A wire link and this pawl form the toggle that keeps a breaker's contacts closed. A latch props it; once released, it must fold by up to 74°. Datum: its 2 mm pin, the line from there to the latch's step, and the carrier's face beside it.

- Latch's step: 0.85 mm high, root 7.5 mm from the pin
- Link: 1.4 mm wire, 3.57 mm from the pin and 4° ahead of the line; its leg ends 1 mm from the carrier's face, its rod lies 3.4 mm from it
- Carrier's stop: 2 mm peg, 3.3 mm down the line and 3.2 mm ahead of it
- Latch's arm: sweeps to within 6.2 mm of the pin, up to 0.7 mm from the carrier's face

The link pushes with an estimated 22 N, 1.3 mm off the pin's axis. It must not touch the live contact behind the pawl. A heater at about 115 °C is near. Quantity: 400,000 yearly.

The latch should feel little of the link's push. The step meets the last 0.85 mm of the nose, on average 7.1 mm from the pin, so the latch bears 22 x 1.3 / 7.1 = 4.0 N. Spread over 0.85 x 1.9 mm, that is 2.5 MPa.

PPS-GF40 keeps its size beside the heater. The part is injection moulded and parted at one face, so that no flash crosses the nose.

The nose's bearing flank lies on a line through the pin, and its end is an arc about the pin. The latch can therefore rest on the end without turning the pawl. The opposite flank is flat and meets the carrier's stop.

The body is 2.7 mm thick. Beyond 5.3 mm from the pin it is thinned to 1.9 mm, which lets the latch's arm pass with 0.2 mm to spare. The link's hole is 1.5 mm wide and blind; the 0.8 mm left at its bottom insulates the wire from the contact. About 1 mm of wall or more surrounds that hole.

The part in FreeCAD (millimetres):

```python
"""Pawl. Pawl and link form a toggle that is nearly straight; the latch props the pawl's nose, and the toggle folds when it lets go.

Drawn about the pin's axis, which is Z. The line from the pin to the latch's step runs 22 degrees from -Y toward -X,
"ahead" of it is toward +X, and the carrier's face lies at Z = -2.1.
"""

import FreeCAD as App
import Part
from FreeCAD import Vector

BORE = 2.1
LATCH_Z = (-4.9, -2.2)
PAWL_PIN = (10.3, 3)
LINK_PIN = (9.2, -0.4)
CATCH_ANGLE = -25
PAWL_RIM = 7.5
PAWL_HUB = 2
NOSE_TOP = -3
TAKE_UP = -3
LINK_D = 1.4
LINK_Z = -6.2
LINK_LEG = 3.1
PAWL_EYE = Vector(*LINK_PIN) - Vector(*PAWL_PIN)


def disc(centre, d, z0, z1):
    """Upright cylinder of diameter d from z0 to z1."""
    return Part.makeCylinder(d / 2, z1 - z0, Vector(centre[0], centre[1], z0))


points = [(-PAWL_HUB, 0), (-1.6, -4.3), (0, -5.8), (0, -8), (1.3, -8), (PAWL_HUB, -5.2), (PAWL_HUB, 0)]
outline = Part.makePolygon([Vector(x, y, LATCH_Z[0]) for x, y in points + points[:1]])
part = Part.Face(outline).extrude(Vector(0, 0, LATCH_Z[1] - LATCH_Z[0]))
part = part.common(disc((0, 0), 2 * PAWL_RIM, *LATCH_Z))
part = part.fuse(disc((0, 0), 2 * PAWL_HUB, *LATCH_Z)).removeSplitter()
part.rotate(Vector(0, 0, 0), Vector(0, 0, 1), CATCH_ANGLE - TAKE_UP)

part = part.cut(disc((0, 0), BORE, *LATCH_Z))
ring = disc((0, 0), 2 * PAWL_RIM + 1, NOSE_TOP, LATCH_Z[1]).cut(disc((0, 0), 10.6, NOSE_TOP, LATCH_Z[1]))
part = part.cut(ring)  # the nose passes under the latch's arm
part = part.cut(disc(PAWL_EYE, LINK_D + 0.1, LATCH_Z[0], LINK_Z + LINK_LEG + 0.1))  # blind, to insulate the link from the contact

result = part.removeSplitter()
Part.show(result)
```
